A drone's arm folds at a hinge, and this piece locks it straight by hand. It must pull the two joint faces together, since any play shows at the rotor. Datum: the joint face.

- Outer half: barrel 49.87 mm to 19.5 mm outboard, then a male M55 × 3 thread from 22 to 35 mm.
- Inner half: barrel 49.87 mm to 38 mm inboard, a 30° cone down to 45 mm at 42 mm, then 45 mm to its end at 55 mm. The 40 mm arm tube follows. An O-ring on the barrel, 32 mm inboard, drags in the bore.
- When released, it slides inboard and must clear the hinge slot, which reaches 10 mm inboard. A clip on the tube blocks the way at 117 mm.
- Bending across the joint: 113 N m.

Mud, rain and gloves are normal. Quantity: 1,200 a year.

Two faces must be drawn together by hand, so the piece is a long union nut: a thread at one end, an internal cone at the other. I turn it from thick 6061-T6 tube and cut thread, bore and cone in one chucking, so they share an axis. Hard anodising resists wear.

The thread overlaps its mate by 12 mm, four turns. Between thread and cone the 50 mm bore guides on both barrels. The outside is 60 mm over the thread, 57 mm at the back and 54 mm between. That waist has 2 mm of wall and a modulus of 4,096 mm³, so 113 N m gives 28 MPa.

The sleeve is 92 mm long, from 34 mm outboard to 58 mm inboard. Slid back 59 mm to the clip, its front end is 25 mm behind the joint face and clear of the slot. A 40.4 mm lip at the back rides on the tube meanwhile.

On a smooth outside, a wet, muddy glove would slip before the faces are tight. So the 60 mm and 57 mm bands each have a straight knurl 21 mm long, of 1.6 mm pitch and 0.8 mm deep. It is cut, not rolled, as the wall over the thread is only 2.5 mm. The 1.7 mm left there has a modulus of 4,171 mm³, so the waist stays the weakest section.

CAD program (FreeCAD, mm):

```python
"""Lock sleeve. Along z, which points outward on the arm."""

import math
import FreeCAD as App
import Part
from FreeCAD import Vector

TUBE_D = 40
BARREL_D = 50
BARREL_PLAY = 0.13
KNUCKLE_L = 55
FORK_BARREL, TAIL_D, TAIL_PLAY, SEAT_ANGLE = 38, 45, 0.4, 30
LOCK_THREAD = 55
LOCK_START = 22
LOCK_RELIEF = 4
SLEEVE_D, SLEEVE_NUT_D, SLEEVE_WAIST, SLEEVE_BAND, SLEEVE_NOSE, SLEEVE_BACK = 57, 60, 54, 22, 34, -58
KNURL_PITCH, KNURL_DEPTH = 1.6, 0.8  # cut, not rolled, for a wet glove


def outline(points):
    """A face through the points."""
    return Part.Face(Part.makePolygon(points + points[:1]))


def knurl(d, z):
    """The section of a straight knurl at height z; its points stand 0.1 proud of the band, which leaves a narrow flat on each crest."""
    teeth = round(math.pi * d / KNURL_PITCH)
    radii = (d / 2 + 0.1, d / 2 - KNURL_DEPTH)
    return outline([Vector(radii[k % 2] * math.cos(math.pi * k / teeth), radii[k % 2] * math.sin(math.pi * k / teeth), z) for k in range(2 * teeth)])


BARREL = BARREL_D - BARREL_PLAY


def seat_at(d):
    """How far from the joint face the fork's cone has this diameter."""
    return FORK_BARREL + (BARREL - d) / 2 / math.tan(math.radians(SEAT_ANGLE))


SLEEVE_SKIN = [(SLEEVE_NUT_D - 2, SLEEVE_NOSE), (SLEEVE_NUT_D, SLEEVE_NOSE - 1), (SLEEVE_NUT_D, SLEEVE_NOSE - SLEEVE_BAND), (SLEEVE_WAIST, SLEEVE_NOSE - SLEEVE_BAND - 8),
               (SLEEVE_WAIST, SLEEVE_BACK + SLEEVE_BAND + 4), (SLEEVE_D, SLEEVE_BACK + SLEEVE_BAND), (SLEEVE_D, SLEEVE_BACK + 1), (SLEEVE_D - 2, SLEEVE_BACK)]
SLEEVE_RELIEF = LOCK_START - LOCK_RELIEF - 1
SLEEVE_BORE = [(BARREL_D + 1.5, SLEEVE_RELIEF), (BARREL_D, SLEEVE_RELIEF - 2), *[(d, -seat_at(d)) for d in (BARREL_D, TAIL_D + TAIL_PLAY)],
               *[(d + TAIL_PLAY, -KNUCKLE_L - 1) for d in (TAIL_D, TUBE_D)], (TUBE_D + TAIL_PLAY, SLEEVE_BACK)]
profile = SLEEVE_SKIN + SLEEVE_BORE[::-1] + [(LOCK_THREAD, SLEEVE_RELIEF), (LOCK_THREAD, SLEEVE_NOSE)]

part = outline([Vector(d / 2, 0, z) for d, z in profile]).revolve(Vector(0, 0, 0), Vector(0, 0, 1), 360)
part.rotate(Vector(0, 0, 0), Vector(0, 0, 1), 180 / 115)  # half a tooth, so the seam falls in a groove of both knurls
for d, z in ((SLEEVE_NUT_D, SLEEVE_NOSE - SLEEVE_BAND - 4), (SLEEVE_D, SLEEVE_BACK)):  # the grooves run out on each band's chamfer and taper
    ring = Part.makeCylinder(d / 2 + 1, SLEEVE_BAND + 4, Vector(0, 0, z))
    part = part.cut(ring.cut(knurl(d, z).extrude(Vector(0, 0, SLEEVE_BAND + 4))))

result = part
Part.show(result)
```
